- Cross member near the rear of a driverless feed wagon's chassis. The weighed hopper's two rear load cells stand on it.
- Datum: the top faces of the two chassis rails, at mid-width. The rails are 60 × 80 × 4 steel box section, centred 420 mm to each side.
- The load cells' seats, 60 mm wide and 64 mm fore and aft, are welded on 80 mm above the datum, 330 mm to each side.
- Each seat takes up to 5 kN downward, shocks included. The force acts 89 mm behind the seat's middle.
- A side-panel bracket is welded to the rear face at each end, 390 to 450 mm out.
- The cells' junction box sits on top at mid-width, on two M4 screws 136 mm apart.
- Wet barn, pressure washing.
- 150 a year.

The load stands behind the seats, so this member is twisted as well as bent. An open channel would give way to the twist and tilt the cells, so I use a closed box.

The seats must stand 80 mm above the rails. The rails' own 60 × 80 × 4 section, laid across them on its narrow side, gives exactly that from stock already in the shop. Bending is 5 kN × 90 mm to the rail's middle, about 20 MPa. Twist adds 5,000 × 89 / (2 × 56 × 76 × 4) = 13 MPa. Both are low for S355, which keeps the cells level.

It is sawn square to 900 mm, flush with the rails' outer faces, so it welds to the rails' full width and gives the side brackets a face to join. The junction box needs only two M4 threads, tapped straight into the 4 mm top wall, 68 mm to each side of the middle.

The model, in CadQuery:

```python
"""Top member, drawn about its own middle, 40 above the rails' top faces: z runs along it, y is up, x to the rear."""

import cadquery as cq

TUBE_W, TUBE_H, TUBE_T = 60, 80, 4
RAIL_X = 420
RAIL_OUT = RAIL_X + TUBE_W / 2
SCALE_JUNCTION = (56, 120, 35)
EAR = 16


def box_section(w, h, wall, length):
    """The sawn length; its outer corners have a radius of twice the wall."""
    outer = cq.Workplane("XY").rect(w, h).extrude(length / 2, both=True).edges("|Z").fillet(2 * wall)
    inner = (
        cq.Workplane("XY")
        .rect(w - 2 * wall, h - 2 * wall)
        .extrude(length / 2, both=True)
        .edges("|Z")
        .fillet(wall)
    )
    return outer.cut(inner)


ear_z = (SCALE_JUNCTION[1] + EAR) / 2

tube = box_section(TUBE_W, TUBE_H, TUBE_T, 2 * RAIL_OUT)
tube = (
    tube.copyWorkplane(cq.Workplane("ZX", origin=(0, TUBE_H / 2, 0)))
    .pushPoints([(-ear_z, 0), (ear_z, 0)])
    .hole(4, 20)
)

result = tube
```
